A bench mixer shakes tubes at up to 2,500 rpm and must not creep across a smooth bench. It stands on four feet of this kind.

- Joins the steel base plate, 10 mm thick, at an M6 tapped through hole. The nearest plate edge is 22 mm from the hole's axis.
- Bolt heads stand 6.9 mm below the plate. Keep the plate at least 10 mm above the bench, so that they stay clear and spills can run out.
- Carries 46 N downwards with the heaviest load.
- Resists up to 30 N sideways, turning 42 times a second, when the tray runs empty.
- Meets water, spilled samples and 70% ethanol.
- Needed: 4,000 a year.

Weight alone is a poor hold here: an empty instrument presses each foot down with little more than the 30 N that pushes it sideways. So the foot is a suction cup as well as a pad. It is nitrile rubber, 36 mm across, with a hollow 2.5 mm deep and a lip thinned to 0.8 mm at its edge, so that it follows the bench.

An 18 mm neck carries the load. The rubber is moulded over the head of an M6 x 12 bolt, with 3 mm above the head and 4.5 mm between it and the hollow. Nine millimetres of thread stand out, which stay inside the 10 mm plate. The height of 14 mm leaves 4.6 mm under the bolt heads even with the cup pressed flat. The mould parts at the lip, and a 3 mm radius joins neck and cup.

The model, in build123d:

```python
"""Foot."""

from build123d import *

FOOT_D, FOOT_H, FOOT_NECK, FOOT_CUP_H, FOOT_LIP = 36, 14, 18, 6, 0.8
FOOT_HOLLOW, FOOT_BOLT, FOOT_BOLT_Z = 2.5, (6, 12), 11  # depth of the cup, and the shoulder of the bolt in the rubber
FLIP = Rot(180, 0, 0)


def turned(*outline):
    """A body of revolution about z from its (radius, height) corners."""
    with BuildPart() as body:
        with BuildSketch(Plane.XZ):
            Polygon(*outline, align=None)
        revolve(axis=Axis.Z)
    return body.part


def foot_form():
    with BuildPart() as foot:
        with BuildSketch(Plane.XZ) as section:
            Polygon((0, FOOT_HOLLOW), (FOOT_NECK / 4, FOOT_HOLLOW), (FOOT_D / 2 - 2, 0), (FOOT_D / 2, 0), (FOOT_D / 2, FOOT_LIP),
                    (FOOT_NECK / 2, FOOT_CUP_H), (FOOT_NECK / 2, FOOT_H), (0, FOOT_H), align=None)
            fillet([v for v in section.vertices() if abs(v.Y - FOOT_CUP_H) < 0.01], 3)
        revolve(axis=Axis.Z)
    return foot.part


def shank(d, length):
    return [(d / 2, 0), (d / 2, 0.12 * d - length), (0.38 * d, -length), (0, -length)]


def make_hexagon(af, height, bore=0):  # the bolt's head
    with BuildPart() as hexagon:
        with BuildSketch():
            RegularPolygon(af / 2, 6, major_radius=False)
            if bore:
                Circle(bore / 2, mode=Mode.SUBTRACT)
        extrude(amount=height)
    return hexagon.part


def make_hex_bolt(d, length):  # ISO 4017
    with BuildPart() as bolt:
        add(make_hexagon(*{6: (10, 4), 8: (13, 5.3)}[d]))
        add(turned((0, 0), *shank(d, length)))
    return bolt.part


with BuildPart() as foot:
    add(foot_form())
    with Locations(Pos(0, 0, FOOT_BOLT_Z) * FLIP):
        add(make_hex_bolt(*FOOT_BOLT), mode=Mode.SUBTRACT)

result = foot.part
```
